One finger switches all three poles of a circuit breaker, 53.4 mm wide, through this part, which joins three levers that turn together by 90 degrees about one axis. The levers stand at 17.8 mm pitch, are 8 mm wide, and end 9.8 mm from the axis in a T-shaped tongue with a neck 1.6 mm thick and 1.5 mm long and a head 2.2 mm thick that ends at 2.9 mm; the part is put on the middle lever from the front, then the outer poles slide in from the sides, and after that it must not come off. It passes case humps of 9.5 mm radius, points 45 degrees below forward when lowered, where a cover plate's edge lies 10.6 mm below the axis, and takes up to 0.4 Nm, or about 34 N at 11.7 mm; 500,000 are made a year.

The order of assembly decides how the bar is held. The middle lever can only be entered from the front, so it gets a plain socket, 3 mm deep. The outer levers come from the sides, so each end has a T slot. Its mouth is 1.8 mm wide, too narrow for the 2.2 mm head, and it stops 0.15 mm beyond the lever, so the riveted poles also keep the bar from sliding out lengthways. The bar is 52.8 mm long, 0.3 mm short of the breaker's side at each end. It has 0.1 mm of play each way on the middle lever, and that lever has 0.15 mm in its pole, so a bar as wide as the breaker could stand out by 0.25 mm and rub on the bar of a breaker mounted beside it.

It is injection moulded in glass-filled nylon, with a side core for each slot. The section is 4 mm thick and 3.9 mm deep, which leaves 0.9 mm over the sockets. Two shallow slots core the lengths between the levers. They are 7.9 mm long and leave webs of 0.8 mm to the T slots and 0.85 mm to the socket; at 8.9 mm, half the pitch, they would leave only 0.3 and 0.35 mm, too thin to fill reliably.

The outer edges are rounded to 1.3 mm. Left square, the lowered bar would reach (13.7 + 1.9) x sin 45° = 11.0 mm below the axis and foul the cover plate at 10.6; rounded, it reaches 10.5. Small pads and horns stand on one face.

The part in build123d (millimetres):

```python
"""Handle bar.

Z runs outward from the levers' ends, 9.8 mm from their axis, Y along that axis, and X up when the levers point forward.
"""

from build123d import *

POLES = 3
PITCH = 17.8
SIDE = PITCH / 2
RIB = 1.2
DRAFT = 0.5
PLAY = 0.15
SLIP = 0.1
DRUM_W = 8
BAR_DEPTH = 3.9
BAR_T = 4
BAR_L = POLES * PITCH - 0.6  # each end stays 0.3 inside the breaker's width, clear of a neighbour's bar
CORING_L = 7.9  # leaves webs of 0.8 to the T slots
HORNS = 9.4
TONGUE_NECK, TONGUE_HEAD = (1.5, 1.6), (2.9, 2.2)  # reach and thickness
CUT = Mode.SUBTRACT


def layer(outline, start, end, mode=Mode.ADD, taper=DRAFT, plane=Plane.XY):
    """Extrudes a sketch, drawn at start, to end; it narrows on the way by the draft."""
    way = plane.z_dir * (end - start)
    solids = [Solid.extrude(face, way) for face in outline.sketch.faces()]
    if taper:
        root = Plane(plane.offset(start).origin, z_dir=way)
        solids = [s.draft(s.faces() - s.faces().filter_by(plane), root, taper) for s in solids]
    add(solids, mode=mode)


def span(x0, y0, x1, y1, mode=Mode.ADD):
    with Locations(((x0 + x1) / 2, (y0 + y1) / 2)):
        Rectangle(abs(x1 - x0), abs(y1 - y0), mode=mode)


def tongue(play=0):
    """The T section by which a handle holds the bar"""
    (neck, neck_t), (head, head_t) = TONGUE_NECK, TONGUE_HEAD
    span(0, -neck_t / 2 - play, neck, neck_t / 2 + play)
    span(neck - play, -head_t / 2 - play, head + play, head_t / 2 + play)


with BuildPart() as bar:
    with BuildSketch(Plane.XY, mode=Mode.PRIVATE) as outline:
        Rectangle(BAR_T, BAR_L)
    layer(outline, 0, BAR_DEPTH, taper=1)
    fillet(bar.edges().group_by(Axis.Z)[-1].filter_by(Axis.Y), 1.3)
    chamfer([e for f in bar.faces().sort_by(Axis.Y)[::len(bar.faces()) - 1] for e in f.edges() if e.center().Z > 0.1], 0.4)
    with BuildSketch(Plane.XY, mode=Mode.PRIVATE) as outline:  # a pad over each handle, and a horn on either side of it
        with Locations((BAR_T / 2 + 0.2, 0)), GridLocations(0, PITCH, 1, POLES):
            Trapezoid(6, 1, 45, rotation=-90)
            with GridLocations(0, HORNS, 1, 2):
                Rectangle(0.6, 1.2)
    layer(outline, 0, 1.2)
    with BuildSketch(Plane.XY, mode=Mode.PRIVATE) as outline:  # the middle handle's socket
        Rectangle(TONGUE_HEAD[1] + 2 * SLIP, DRUM_W + 2 * SLIP)
    layer(outline, 0, TONGUE_HEAD[0] + SLIP, CUT, 0)
    for way in (1, -1):  # the outer handles enter from the ends, so the riveted poles hold it captive
        start = way * (PITCH - DRUM_W / 2 - PLAY)
        with BuildSketch(Plane.ZX.offset(start), mode=Mode.PRIVATE) as outline:
            tongue(SLIP)
        layer(outline, start, way * POLES * SIDE, CUT, 0, Plane.ZX)
    with BuildSketch(Plane.XY, mode=Mode.PRIVATE) as outline:  # coring
        with GridLocations(0, PITCH, 1, POLES - 1):
            SlotOverall(CORING_L, RIB, rotation=90)
    layer(outline, 0, BAR_DEPTH / 3, CUT)

result = bar.part
```
